- A stub on a robot's tool adapter. Tools with a split clamp up to 40 mm wide grip it; their bores are made to suit it.
- It stands on a flat steel plate; the datum is the centre of that joint.
- Two M8 screws, class 10.9, come through the plate at x = ±20 in 9 mm holes and stand 12 mm out of it.
- Other screw heads lie in 15 mm counterbores in the same face, the nearest centred 42.8 mm from the datum. A key must reach them.
- Worst load: 1,200 N in any direction, acting 116 mm ahead of the joint, 180 mm to the side along x and 78 mm along y.
- 1,200 a year, in workshop air with oil mist.

A round stub is a lathe job: C45 bar, turned, then tapped, reamed and blackened.

The counterbores limit its radius to 35 mm. I take 64 mm across, which keeps 3 mm clear of them and leaves 8 mm of metal outside each M8 thread. A length of 50 mm takes a 40 mm clamp, and 1.5 mm chamfers lead it on. The 20 mm bore stays 6 mm clear of the threads. These are 16 mm deep, so the screws' 12 mm can't bottom.

An axial 1,200 N at that offset pulls the worse screw with about 6 kN, well under its preload of some 27 kN.

Twist is the weak side. A sideways 1,200 N at √(180² + 78²) = 196 mm brings 235 N m, while a friction of 0.12 under two screws holds about 130 N m. With the screws alone, the full load at 2 g could turn the stub within the holes' play; at rest they would only just hold it.

The screws fall some 105 N m short, so two hardened 8 × 20 mm dowels at x = 0, y = ±20 take the twist. They are pressed into the stub after blackening, in holes reamed 11 mm deep that stay 6 mm clear of the bore. The plate's designer is asked for two holes to match, 8 mm across and reamed 11 mm deep, with a sliding fit. Even without friction each dowel then takes at most 235 / 0.04 + 600 = 6.5 kN, or 130 N/mm² in shear, which a hardened pin carries with ease.

The part in FreeCAD (millimetres):

```python
"""Tool spigot."""

import FreeCAD as App
import Part
from FreeCAD import Vector

X, Y, Z = Vector(1, 0, 0), Vector(0, 1, 0), Vector(0, 0, 1)
PITCH = {8: 1.25}
SPIGOT = (64, 50)


def sleeve(bore, od, height, edge):
    """A plain ring, with broken edges."""
    ring = Part.makeCylinder(od / 2, height).cut(Part.makeCylinder(bore / 2, height))
    return ring.makeChamfer(edge, [e for e in ring.Edges if isinstance(e.Curve, Part.Circle)])


def rods(points, up, d, length):
    """Cylinders from the points down against up."""
    return [Part.makeCylinder(d / 2, length, p, -up) for p in points]


SPIGOT_POINTS = [X * (s * 20) for s in (-1, 1)]
DOWEL_POINTS = [Y * (s * 20) for s in (-1, 1)]

part = sleeve(20, SPIGOT[0], SPIGOT[1], 1.5)

# threads
for rod in rods(SPIGOT_POINTS, -Z, 8, 16) + rods(SPIGOT_POINTS, -Z, 8 - PITCH[8], 16 + 2 * PITCH[8]):
    part = part.cut(rod)

# dowel holes
for rod in rods(DOWEL_POINTS, -Z, 8, 11):  # a press fit; the dowels take the twist that the screws can't hold
    part = part.cut(rod)

result = part
Part.show(result)
```
